This part closes a 170 g drone battery from below and guides it as it slides forward over a flat deck, whose top is the datum for height; the battery's case has a rim 43.6 mm wide and 78.5 mm long with 1.3 mm walls, 6 mm above the deck. Two fixed hooks reach in from the sides to x ±15, with roots at x ±17.2, 55 to 62 mm behind the case's front, and their undersides are 1.55 mm above the deck over the front 4.6 mm and slope up behind that, while their tops are 4.6 mm above it; they must hold the battery down against 17 N. At the rear a socket 15 mm wide and 4 mm thick passes down through this part from 72.6 mm back, and under it spreads to 30 mm wide, from 71.9 mm back to the case's rear; at least 4 mm above the deck must stay open for cooling air, and 2,000 are needed a year.

The floor has two jobs at two heights: it closes the case 6 mm up, and it slides on the deck. A 1.2 mm plate does the first and two thin runners the second, with 4.8 mm of air between plate and deck. It is moulded in flame-retardant PC-ABS, as suits a lid under lithium cells that is to be welded on.

Each runner is 1.2 mm wide at x 14 mm and turns outward into a skid, 1.3 mm thick, that reaches 16.9 mm. The skid passes under the hook with 0.25 mm of play and overlaps it by 1.9 mm. With 8.5 N a side on its tip, the runner's 1.2 mm wall bends most: 8.5 × 2.9 / 1.1 mm³ gives 22 MPa. A slide at each side of the mould forms the skid's top.

The runners' noses rise at 30° over 2 mm, so they climb onto the deck's edge. Lips 1.5 mm high centre the case, and a notch 15.3 mm wide lets the socket in from behind. The notch alone does not seal: behind the socket its last 1.9 mm leaves a slot 15.3 mm wide and 1.2 mm high under the case's rear wall, through which water and dirt could reach the live parts inside. So once the case is welded on, the slot is filled from behind, flush with the wall, with alkoxy-cure silicone; neutral kinds that give off oxime can crack polycarbonate and corrode copper. Each battery takes 15.3 × 1.9 × 1.2 = 35 mm³ of it, and about a day to cure.

The part in CadQuery (millimetres):

```python
"""Battery floor. Z = 0 is the plate's top, under the case's rim and 6 mm above the deck; the case's front is at y = -17.5, and +y points to the rear."""

import math
import cadquery as cq

FOOT_FLOOR = 1
FOOT_POST = 13
CORE_POST = 25
THIN_T = 2
CENTRE_T = 3.5
BOTTOM_Z = FOOT_FLOOR + FOOT_POST
GUARD_Z = BOTTOM_Z + THIN_T
CENTRE_Z = GUARD_Z + CORE_POST
DECK_Z = CENTRE_Z + CENTRE_T
DRAFT = math.tan(math.radians(1))
PACK_X = 21.8
PACK_FRONT = -17.5
PACK_BACK = 61
PACK_Z = 50.5
PACK_WALL = 1.3
PACK = (0, (PACK_FRONT + PACK_BACK) / 2, 2 * PACK_X, PACK_BACK - PACK_FRONT, 3.2, 4)
PACK_FLOOR_T = 1.2
RUNNER_X = 14
RUNNER_W = 1.2
RUNNER_ENDS = (-14, 44)
RUNNER_RAMP = 2
SKID_X = 16.9
SKID_T = 1.3
CELL_L = 65
CELL_Y = -14.5
TAB_FREE = 3
PACK_BOARD_Y, PACK_BOARD_T = CELL_Y + CELL_L + TAB_FREE, 1.6
SOCKET_W = 15
SOCKET_T = 4
SOCKET_Y = PACK_BOARD_Y + PACK_BOARD_T + SOCKET_T / 2


def outline(block, height=0, inset=0):
    """A rounded rectangle (x, y, width, length, front radius, back radius) at height, drawn in by inset all round."""
    x, y, width, length, front, back = block
    return (
        cq.Sketch()
        .rect(width - 2 * inset, length - 2 * inset)
        .vertices(">Y")
        .fillet(back - inset)
        .reset()
        .vertices("<Y")
        .fillet(front - inset)
        .reset()
        .moved(cq.Location(cq.Vector(x, y, height)))
    )


def layers(block, *levels):
    """A loft through the outline at each (height, inset)."""
    sections = [outline(block, height, inset) for height, inset in levels]
    return cq.Workplane("XY").placeSketch(*sections).loft(ruled=True)


deck, inner, outer, (nose, tail) = DECK_Z - PACK_Z, RUNNER_X - RUNNER_W / 2, RUNNER_X + RUNNER_W / 2, RUNNER_ENDS
runner = [(inner - 0.1, -PACK_FLOOR_T), (inner, deck), (SKID_X, deck), (SKID_X, deck + SKID_T - 0.05), (outer, deck + SKID_T), (outer, -PACK_FLOOR_T)]
ramp = [(nose - 0.1, -PACK_FLOOR_T), (nose, deck + RUNNER_RAMP * math.tan(math.radians(30))), (nose + RUNNER_RAMP, deck), (tail, deck), (tail + 0.1, -PACK_FLOOR_T)]

# runners with skids
runners = (
    cq.Workplane("XZ")
    .polyline(runner)
    .close()
    .extrude(PACK_BACK, both=True)
    .intersect(cq.Workplane("YZ").polyline(ramp).close().extrude(PACK_X, both=True))
    .mirror("YZ", union=True)
)

# locating lips
lip = layers((PACK_X - PACK_WALL - 0.6, 18, 1, 60, 0.3, 0.3), (0, 0), (1.5, 1.5 * DRAFT))

# the socket slides in from behind; silicone then fills the notch behind it
notch = (
    cq.Workplane("XY")
    .placeSketch(outline((0, SOCKET_Y + SOCKET_T / 2, SOCKET_W + 0.3, 2 * SOCKET_T + 0.3, 0.3, 0.3)))
    .extrude(-PACK_FLOOR_T)
)

result = (
    layers(PACK, (0, 0), (-0.6, 0.02), (-PACK_FLOOR_T, 0.6))
    .union(runners)
    .union(lip)
    .union(lip.mirror("YZ"))
    .cut(notch)
)
```
